A small air cylinder, sold to be replaced whole, needs its body: 10,000 a year. Datum: rear face, x = 0 on the rod axis, forward positive.

- 16 mm bore; piston stops at x = 44.5, its seal rests at x = 11.9 to 13.5
- Rear cover, 16.9 mm flange, ends at x = 7.2, held at x = 2.2 by a DIN 472 17 x 1 ring
- Bushing 8 mm outside, x = 46.5 to 50.5; rod 6 mm
- Rod seal 6 x 9 x 2.2, heel at x = 58.5, backed for life by a washer 10.35 x 0.6
- End faces x = 0 and 60: M4 screws 12.5 mm above and below the axis
- M4 bolts at x = 53: upright pair 12 mm apart, crosswise pair 14 mm, side heads sunk
- M5 fittings on top, 4 mm round switches in the sides
- Room 22 x 36 mm
- Proof 1.05 MPa, unoiled air; 490 N stop blow

Nobody will open the front again, so the body itself can hold the washer. The seal drops into an open 9 mm pocket and the washer into a 10.5 mm recess. A punch then sinks the rim at six places, each 4 mm wide, and pushes metal 0.5 mm inward over the washer. Proof pressure on the seal gives only 1.05 x 35 = 37 N against those stakes.

The block is an extrusion in 6063-T6, 20 x 32 mm, with the switch grooves in the section; it is machined and hard anodised. In that section the thinnest wall round the bore is 1.7 mm, next to a groove: 5 MPa at proof. The upright bolt holes pass 0.65 mm from the rod's hole, which gives the same stress.

The rear air drilling leans back 20 degrees, because a straight one on the port's centre, x = 11.5, would reach x = 12.1, past the rear edge of the resting piston seal.

CAD program (CadQuery, mm):

```python
"""Body 16."""

from math import cos, radians, sin, sqrt, tan
import cadquery as cq

bore, width, height, length = 16, 20, 32, 60
front_wall = 15.5
groove_pitch, groove_depth = 18, 4.5  # switch grooves
hole_d, hole_back, upright_pitch, side_pitch, hole_chamfer = 4.5, 7, 12, 14, 0.2  # mounting holes for M4, ISO 273 medium
counterbore_d, counterbore_depth = 7.6, 6.5  # for ISO 4762 M4 heads
tap_d, front_thread, rear_thread, tap_pitch = 4, 6, 6, 25  # end taps
front_port, rear_port, port_offset = 16.5, 11.5, 1.5
air_d = 1.2  # the drillings from the ports, which set the top speed
rod_d = 6
ring_groove_d = 17.8  # DIN 472 17 x 1
bushing_length = 4

PITCH = {4: 0.7, 5: 0.8}  # ISO 261 coarse
EDGE = 0.3  # broken edges and lead-ins
LEAD_ANGLE = 30  # of the cones and ramps that a seal passes
CORNER_R = 0.5
GROOVE_D, GROOVE_MOUTH, GROOVE_LIP_R = 4.2, 3.2, 0.4  # C-slot for 4 mm round cylinder switches
PORT_D, PORT_SINK_D = 5, 5.6  # M5 x 0.8 air port
PORT_THREAD = 4.5  # full thread
TAP_LEAD, TAP_ROOM = 1.5, 1.5  # in pitches: a form E bottoming tap's lead beyond the full thread, and the flat-floored hole beyond its tip
AIR_SLANT, AIR_RIM = 20, 0.1  # the rear air drilling leans back, and starts just inside the rim of the port's floor
SEAT_STEP, SEAT_X = 0.5, 3.7  # the cover's seat, from which a cone leads the seals into the bore
FLOOR_R = 0.4
ROD_GAP = 0.2  # on diameter, where the rod passes the front wall
BUSHING_WALL = 1
BUSHING_SUNK = 2
BUSHING_LEAD = 0.3
ROD_SEAL_WALL = 1.5
ROD_SEAL_BACK, ROD_SEAL_GROOVE = 1.5, 2.5
RECESS_D = 10.5
RETAINER_T = 0.6
SPOT_FACE_D, SPOT_FACE_DEPTH = 14, 0.15
STAKES, STAKE_WIDTH, STAKE_BITE, STAKE_REACH = 6, 4, 0.6, 0.5
RING_X = 1.2  # the land between the rear face and the ring
RING_GROOVE = 1.1
LEAD_SLOPE = tan(radians(LEAD_ANGLE))
SEAT_CONE, POCKET_CONE = SEAT_STEP / LEAD_SLOPE, EDGE / LEAD_SLOPE

seat_d = bore + 2 * SEAT_STEP
floor_x = length - front_wall
hole_x = length - hole_back
ports = [(rear_port, port_offset), (length - front_port, -port_offset)]
rod_hole_d = rod_d + ROD_GAP
bushing_d = rod_d + 2 * BUSHING_WALL
bushing_end_x = floor_x + BUSHING_SUNK + bushing_length
rod_seal_d = rod_d + 2 * ROD_SEAL_WALL
rod_seal_x = length - ROD_SEAL_BACK  # the seal's heel


def core_d(thread_d):
    return thread_d - PITCH[thread_d]


def tapped_depth(d, full_thread):
    return full_thread + TAP_LEAD * PITCH[d]


def drilled_depth(d, full_thread):
    return tapped_depth(d, full_thread) + TAP_ROOM * PITCH[d]


def rear_drilling():
    """Start on the port's floor, direction and depth of the slanted drilling that opens behind the piston."""
    x, y = ports[0]
    z = height / 2 - drilled_depth(PORT_D, PORT_THREAD)
    slant, shift = radians(AIR_SLANT), (core_d(PORT_D) - air_d) / 2 - AIR_RIM
    return (x - shift, y, z), (-sin(slant), 0, -cos(slant)), (z - bore / 2) / cos(slant) + 2 * air_d


def round_piece(points):
    """A round piece along the X axis, from the corners (x, diameter) of half its section."""
    return (
        cq.Workplane("XY")
        .polyline([(x, d / 2) for x, d in points])
        .close()
        .revolve(360, (0, 0, 0), (1, 0, 0))
    )


def extruded_body():
    """The extruded section, with two switch grooves in each side."""
    y, z = width / 2 - groove_depth + GROOVE_D / 2, groove_pitch / 2
    lip_y = y + sqrt(GROOVE_D**2 - GROOVE_MOUTH**2) / 2
    grooves = (
        cq.Workplane("YZ")
        .moveTo(width, z + GROOVE_MOUTH / 2)
        .lineTo(lip_y, z + GROOVE_MOUTH / 2)
        .threePointArc((y - GROOVE_D / 2, z), (lip_y, z - GROOVE_MOUTH / 2))
        .lineTo(width, z - GROOVE_MOUTH / 2)
        .close()
        .extrude(length)
        .mirror("XY", union=True)
        .mirror("XZ", union=True)
    )
    return (
        cq.Workplane("YZ")
        .rect(width, height)
        .extrude(length)
        .cut(grooves)
        .edges("|X")
        .filter(lambda e: abs(e.Center().z) < height / 2 - CORNER_R)
        .fillet(GROOVE_LIP_R)
    )


def tapped_hole(d, full_thread, sink_d):
    """The room of a countersunk blind thread that runs from the origin along +X, as far as the tap's tip goes."""
    tapped, drilled = tapped_depth(d, full_thread), drilled_depth(d, full_thread)
    return round_piece([
        (0, 0), (0, sink_d), ((sink_d - d) / 2, d), (tapped, d), (tapped, core_d(d)), (drilled, core_d(d)), (drilled, 0),
    ])


top, seal_start = height / 2, rod_seal_x - ROD_SEAL_GROOVE

# broken edges round both end faces
envelope = (
    cq.Workplane("YZ")
    .rect(width, height)
    .extrude(length)
    .edges("|X")
    .fillet(CORNER_R)
    .faces("|X")
    .edges()
    .chamfer(EDGE)
)
block = extruded_body().intersect(envelope)

# Ring groove, cover seat, bore, bushing seat and rod hole, from the rear
inside = (
    round_piece([
        (0, 0), (0, seat_d + 2 * EDGE), (EDGE, seat_d),
        (RING_X, seat_d), (RING_X, ring_groove_d), (RING_X + RING_GROOVE, ring_groove_d), (RING_X + RING_GROOVE, seat_d),
        (SEAT_X, seat_d), (SEAT_X + SEAT_CONE, bore), (floor_x, bore),
        (floor_x, bushing_d + 2 * BUSHING_LEAD), (floor_x + BUSHING_LEAD, bushing_d), (bushing_end_x, bushing_d),
        (bushing_end_x, rod_hole_d), (length, rod_hole_d), (length, 0),
    ])
    .edges("%CIRCLE")
    .filter(lambda e: abs(e.Center().x - floor_x) < 0.01 and abs(e.radius() - bore / 2) < 0.01)
    .fillet(FLOOR_R)
)
block = block.cut(inside)

# The rod seal's room, from the front
rim_x = length - SPOT_FACE_DEPTH
block = block.cut(round_piece([
    (seal_start, 0), (seal_start, rod_seal_d),
    (rod_seal_x - POCKET_CONE, rod_seal_d), (rod_seal_x, rod_seal_d + 2 * EDGE), (rod_seal_x, RECESS_D),
    (rim_x - EDGE, RECESS_D), (rim_x, RECESS_D + 2 * EDGE), (rim_x, SPOT_FACE_D), (length, SPOT_FACE_D + 2 * SPOT_FACE_DEPTH),
    (length, 0),
]))

# Upright mounting holes, chamfered above and below
for way in (1, -1):
    face = cq.Workplane(cq.Plane((hole_x, 0, way * top), (1, 0, 0), (0, 0, way)))
    block = (
        block.copyWorkplane(face)
        .rarray(1, upright_pitch, 1, 2)
        .cskHole(hole_d, hole_d + 2 * hole_chamfer, 90, height)
    )

# Side mounting holes, counterbored from both sides and chamfered at mouth and floor
# One counterbore leaves the lower lip of its switch groove whole
lip = cq.Workplane("XY").box(2 * counterbore_d, GROOVE_D, GROOVE_D).translate(
    (hole_x, -width / 2, -groove_pitch / 2 - GROOVE_MOUTH)
)
counterbore = (
    round_piece([
        (0, 0), (0, counterbore_d + 2 * hole_chamfer), (hole_chamfer, counterbore_d),
        (counterbore_depth, counterbore_d), (counterbore_depth, 0),
    ])
    .rotate((0, 0, 0), (0, 0, 1), 90)
    .translate((hole_x, -width / 2, -side_pitch / 2))
    .cut(lip)
)
block = block.cut(counterbore)
for way, points in ((1, [(0, -side_pitch / 2), (0, side_pitch / 2)]), (-1, [(0, side_pitch / 2)])):
    face = cq.Workplane(cq.Plane((hole_x, way * width / 2, 0), (1, 0, 0), (0, way, 0)))
    floor = cq.Workplane(cq.Plane((hole_x, way * (width / 2 - counterbore_depth), 0), (1, 0, 0), (0, way, 0)))
    block = (
        block.copyWorkplane(face)
        .pushPoints(points)
        .cskHole(counterbore_d, counterbore_d + 2 * hole_chamfer, 90, counterbore_depth)
        .copyWorkplane(floor)
        .rarray(1, side_pitch, 1, 2)
        .cskHole(hole_d, hole_d + 2 * EDGE, 90, width / 2)
    )

# Two taps in each end face
for x, turn, full_thread in ((0, 0, rear_thread), (length, 180, front_thread)):
    tap = tapped_hole(tap_d, full_thread, tap_d + 2 * EDGE).rotate((0, 0, 0), (0, 0, 1), turn)
    for z in (tap_pitch / 2, -tap_pitch / 2):
        block = block.cut(tap.translate((x, 0, z)))

# Air ports and their drillings into the two chambers
port = tapped_hole(PORT_D, PORT_THREAD, PORT_SINK_D).rotate((0, 0, 0), (0, 1, 0), 90)
for x, y in ports:
    block = block.cut(port.translate((x, y, top)))
block = block.cut(cq.Workplane("XY", origin=(*ports[1], top)).circle(air_d / 2).extrude(-top))
start, along, depth = rear_drilling()
block = block.cut(
    cq.Workplane(cq.Plane(start, (0, 1, 0), along))
    .workplane(offset=-air_d)
    .circle(air_d / 2)
    .extrude(depth + air_d)
)

# The punch sinks the rim, and the metal flows inward over the seal retainer
dent = (rim_x - rod_seal_x - RETAINER_T) / 2


def stakes(x, outward, inward):
    """The staked parts of a ring about the recess's wall, from x back by the depth of a dent."""
    plane = cq.Workplane("YZ", origin=(x, 0, 0))
    ring = plane.circle(RECESS_D / 2 + outward).circle(RECESS_D / 2 - inward).extrude(-dent)
    return (
        cq.Workplane("YZ", origin=(x, 0, 0))
        .polarArray(RECESS_D / 2, 0, 360, STAKES)
        .rect(4 * STAKE_REACH, STAKE_WIDTH)
        .extrude(-dent)
        .intersect(ring)
    )


block = block.cut(stakes(rim_x, STAKE_BITE, 0)).union(stakes(rim_x - dent, 0, STAKE_REACH))

result = block
```
